On the robot's turret, nine leads come out of a side window and enter a conduit. Design the cover that keeps knocks and falling chips off them. Fitters remove it to grease axis 1.

The mounting face is flat and upright. On it, x runs forward from the base axis and z up from the floor. The window spans x -146 to 46 and z 244 to 305. Four bought spacers, Ø10 and 42 mm tall, stand on M5 threads at (-168, 243), (-168, 288), (146, 243) and (146, 286).

A conduit clamp, 62 × 20 mm and 42 mm high, sits at (56, 312). From it the Ø36 conduit leaves upward and forward, 38° from vertical, and must pass freely. A Ø32 sight plug at (-26, 378), 81 mm behind the face, unscrews straight outward. The turret turns at 170°/s in coolant spray; the leads have their own seals. Quantity: 600 a year.

This is a guard, not a seal, so a folded tray on the four spacers will do. I laser-cut it from 2 mm DC01, fold it, brush the edges and powder-coat it.

The face spans 344 × 126 mm between its fold lines and follows a gable over the clamp. Six edges are folded back toward the turret. They close the sides and stiffen the sheet between screws that stand 314 mm apart. Measured from the outer face the flanges are 43.5 mm deep. Spacers and sheet make 44 mm, so the flanges end 0.5 mm short of the casting and the cover always sits on its spacers.

The sloping edge in front of the clamp stays unfolded over 70 mm, and there the conduit leaves. A notch in the upper edge, 47 mm wide, would give fingers more room under the sight plug, but it would open straight above the leads, and chips would fall through it onto them. So the rear upper edge runs straight from (-183, 322) to (-3, 355), folded over its whole length, and stays almost 7 mm clear of the sight plug. The screw holes are 5.5 mm.

The part in CadQuery (millimetres):

```python
"""Side cover, drawn lying flat: x is the brief's x, y is the brief's z, and z points away from the turret, with 0 at the outer face."""

import math
import cadquery as cq

CLEAR = {3: 3.4, 4: 4.5, 5: 5.5, 6: 6.6, 8: 9, 10: 11, 12: 13.5}
SHEET = 2
BEND_R = 2
CLAMP_H = 42
SIDE_POSTS = [(-168, 243), (-168, 288), (146, 243), (146, 286)]
CORNERS = [(-183, 229), (161, 229), (161, 297), (118, 319), (56, 351), (-3, 355), (-183, 322)]
FOLDED = (0, 1, 2, 4, 5, 6)
DEPTH = CLAMP_H + SHEET - 0.5


def flange(a, b):
    """The bend and flange along the edge from a to b, folded down to DEPTH."""
    a, b = cq.Vector(*a), cq.Vector(*b)
    out = (b - a).normalized().cross(cq.Vector(0, 0, 1))
    outer = BEND_R + SHEET
    s = math.sqrt(0.5)
    return (
        cq.Workplane(cq.Plane(origin=b, xDir=out, normal=a - b))
        .moveTo(0, 0)
        .lineTo(0, -SHEET)
        .threePointArc((BEND_R * s, BEND_R * s - outer), (BEND_R, -outer))
        .lineTo(BEND_R, -DEPTH)
        .lineTo(outer, -DEPTH)
        .lineTo(outer, -outer)
        .threePointArc((outer * s, outer * s - outer), (0, 0))
        .close()
        .extrude((b - a).Length)
    )


# the outer face lies on z = 0, and the flanges go down
cover = (
    cq.Workplane("XY")
    .polyline(CORNERS)
    .close()
    .pushPoints(SIDE_POSTS)
    .circle(CLEAR[5] / 2)
    .extrude(-SHEET)
)
for k in FOLDED:
    cover = cover.union(flange(CORNERS[k], CORNERS[(k + 1) % len(CORNERS)]))

result = cover
```
